Design the pinion that turns a wheel unit, loaded with 10.9 t, about its steering axis. It sits on a gearmotor's shaft and rolls round a fixed toothed ring.

- Ring: 90 hardened teeth, module 6, 20°, no allowance for backlash. The axes are 324 mm apart.
- Heights are from the shaft's shoulder. The ring's teeth reach from 3 to 49 mm; a fixed plate lies at 53 mm.
- Shaft: spline 8 x 46 x 54 to ISO 14, ending at 40 mm, with an M8 thread in its end.
- Torque on the pinion: 1,300 N m rated, 2,600 N m peak, both ways, at up to 50°/s.
- Greased by brush; outdoors under a guard.

Yearly need: 120.

The distance and the ring fix the pinion at 18 teeth, just enough to avoid undercut at 20°. It is 50 mm wide, covers the ring's teeth fully and keeps 3 mm below the plate.

At peak the tooth force is 2,600 / 0.054 = 48 kN. Over the shared 46 mm of width, with a form factor of 0.31, the tooth root sees about 560 MPa. That calls for a hard case on a tough core, so I use 16MnCr5, hobbed and case hardened. The hob's tip, rounded to 1.2 mm, also leaves a fillet on each side of the root, with 2.3 mm of plain root between them. The teeth are 0.4 mm thinner than nominal, since the ring leaves no backlash.

The bore is broached to the spline. At peak its flanks carry about 83 MPa over 39 mm. Grinding after hardening trues only its 46 mm diameter, on which the pinion centres. The spline's flanks keep their distortion, so the slots are broached to the wider tolerance that ISO 14 gives for bores hardened after broaching.

A recess 66 mm wide and 9 mm deep in the top face leaves 41 mm of spline, 1 mm more than the shaft. A washer under an M8 screw can thus clamp the pinion to the shoulder without rising above the teeth.

CAD program (build123d, mm):

```python
"""Steering pinion."""

from math import acos, atan2, cos, degrees, hypot, pi, radians, sin, tan
from build123d import *

MODULE = 6
PINION_TEETH = 18
PINION_W = 50
BACKLASH = 0.4
SPLINES, OUTPUT_D, SPLINE_D, SPLINE_W, SPLINE_R = 8, 46, 54, 9, 0.5  # spline 8 x 46 x 54 to ISO 14
CUT = Mode.SUBTRACT


def polar(r, angle):
    return r * cos(radians(angle)), r * sin(radians(angle))


def outline(*corners, mode=Mode.ADD):
    """A polygon in the open sketch; a corner (x, y, r) is rounded."""
    with BuildSketch(mode=Mode.PRIVATE) as shape:
        add(Face(Wire.make_polygon([c[:2] for c in corners])))
        for x, y, r in (c for c in corners if len(c) > 2):
            fillet(shape.vertices().sort_by_distance((x, y, 0))[0], r)
    face = shape.sketch.face()
    add(face if face.normal_at().Z > 0 else -face, mode=mode)


def broken(profile):
    """A turned profile with its chamfers written out: a corner (r, z, c) is broken by c."""
    points = []
    for before, here, after in zip(profile[-1:] + profile[:-1], profile, profile[1:] + profile[:1]):
        if len(here) == 2:
            points.append(here)
            continue
        for other in (before, after):
            share = here[2] / hypot(other[0] - here[0], other[1] - here[1])
            points.append((here[0] + (other[0] - here[0]) * share, here[1] + (other[1] - here[1]) * share))
    return points


def half_section(profile):
    with BuildSketch(Plane.XZ) as section:
        outline(*broken(profile))
    return section.sketch


def gear(teeth, backlash=0.0, hobbed=False, module=MODULE, height=1):
    """Involute teeth of 20 degrees, one tooth on +x. Hobbed roots have the fillet that the hob's tip leaves."""
    pitch, pressure, step = module * teeth / 2, radians(20), 360 / teeth
    base, tip, root, corner = pitch * cos(pressure), pitch + height * module, pitch - 1.25 * module, 0.2 * module
    involute = lambda a: tan(a) - a
    on_flank = lambda r: (r, degrees((pi / 2 - backlash / module) / teeth + involute(pressure) - involute(acos(min(base / r, 1)))))

    def on_fillet(share):
        depth = 1.25 * module - corner
        offset, w = pi * module / 4 + backlash / 2 - depth * tan(pressure) - corner / cos(pressure), share * depth / tan(pressure)
        x, y = pitch - depth * (1 + corner / hypot(depth, w)), w * (1 + corner / hypot(depth, w))
        return hypot(x, y), step / 2 - degrees(atan2(y, x) - (w - offset) / pitch)

    if hobbed:
        curves = [[on_fillet((k / 6) ** 2 * 0.8) for k in range(7)]]
        curves.append([curves[0][-1], *(on_flank(r) for r in (pitch - 0.4 * module, pitch, pitch + 0.3 * module, pitch + 0.65 * module, tip))])
    else:
        curves = [[on_flank(r) for r in (root, pitch, tip)]]
    foot, land, edges = curves[0][0][1], curves[-1][-1][1], []
    for middle in (k * step for k in range(teeth)):
        for points in ([polar(r, middle + side * angle) for r, angle in curve] for side in (-1, 1) for curve in curves):
            edges.append(Edge.make_spline([Vector(p) for p in points]) if hobbed else Edge.make_three_point_arc(*points))
        edges.append(Edge.make_three_point_arc(*(polar(tip, middle + s * land) for s in (-1, 0, 1))))
        edges.append(Edge.make_three_point_arc(*(polar(root, middle + angle) for angle in (foot, step / 2, step - foot))))
    face = Face(Wire.combine(edges)[0])
    return face if face.normal_at().Z > 0 else -face


PINION_TIP = MODULE * (PINION_TEETH / 2 + 1)
WASHER_SEAT = 9
PINION = [(OUTPUT_D / 2, 0, 1), (PINION_TIP, 0, 1), (PINION_TIP, PINION_W, 1), (33, PINION_W, 0.5), (33, PINION_W - WASHER_SEAT, 0.8), (OUTPUT_D / 2, PINION_W - WASHER_SEAT)]

with BuildPart() as pinion:
    extrude(gear(PINION_TEETH, BACKLASH, hobbed=True), PINION_W)
    revolve(half_section(PINION), Axis.Z, mode=Mode.INTERSECT)
    with BuildSketch():
        with PolarLocations(0, SPLINES // 2, angular_range=180):
            RectangleRounded(SPLINE_D, SPLINE_W, SPLINE_R)
    extrude(amount=PINION_W, mode=CUT)

result = pinion.part
```
